Cooling water, about 1 l/min at 4 bar, enters a TIG torch head through this tube. Heights are from the port's centre, radii from the torch's axis. The port is a 4.1 mm radial hole in a copper jacket, 30 mm across with a 1.95 mm wall; behind it a water groove reaches in to 8.5 mm radius. The supply hose, 5.5 mm outside, arrives parallel to the axis. It pushes 5 mm onto the tube and is held by a ferrule 6.3 mm across and 6 mm long. From 4 mm upward an insulating block stands beside it, with a flat face 15 mm from the axis; the port points 30° away from that face's normal. The joint must stay tight next to the arc. We make 12 heads a year.

Copper brazes to the copper jacket with silver solder and expands with it, so the joint stays tight in the heat. The tube is 4 mm outside with a 3 mm bore; 1 l/min then flows at 2.4 m/s.

It starts at 12 mm radius, so it stands about 1 mm into the groove and leaves 3.5 mm to the groove's floor for the water to turn. One 90° bend of 6 mm radius, one and a half diameters, points it up at 24 mm radius. There the ferrule clears the block by 24 x cos 30° - 15 - 3.15 = 2.6 mm.

The upper leg is 8 mm straight. The hose and the ferrule's lip take 6.5 mm of it, which keeps the crimp off the bend. The whole tube is about 23 mm long and is bent in one plane.

CAD program (OpenSCAD, mm):

```openscad
// Water tube. The origin lies on the torch's axis, 13 mm above the port's centre; x points out through the port, and z up.

$fn = 96;

TORCH_TUBE_Z = -13;
TUBE_D = 4;
TUBE_WALL = 0.5;
TUBE_BEND_R = 6;
TUBE_R = 24;
TUBE_TOP = 1;
WATER_TUBE_IN = 12;
eps = 0.01;

// Out of the torch's head, and up; each end runs on by over.
module torch_tube_run(inner, d, over = 0, r = TUBE_BEND_R, top = TUBE_TOP) {
    translate([inner - over, 0, TORCH_TUBE_Z])
        rotate([0, 90, 0])
            cylinder(d = d, h = TUBE_R - r - inner + over + eps);

    translate([TUBE_R - r, 0, TORCH_TUBE_Z + r])
        rotate([90, 0, 0])
            rotate([0, 0, -90])
                rotate_extrude(angle = 90)
                    translate([r, 0])
                        circle(d = d);

    translate([TUBE_R, 0, TORCH_TUBE_Z + r - eps])
        cylinder(d = d, h = top - TORCH_TUBE_Z - r + over + eps);
}

difference() {
    torch_tube_run(WATER_TUBE_IN, TUBE_D);
    torch_tube_run(WATER_TUBE_IN, TUBE_D - 2 * TUBE_WALL, over = eps);
}
```
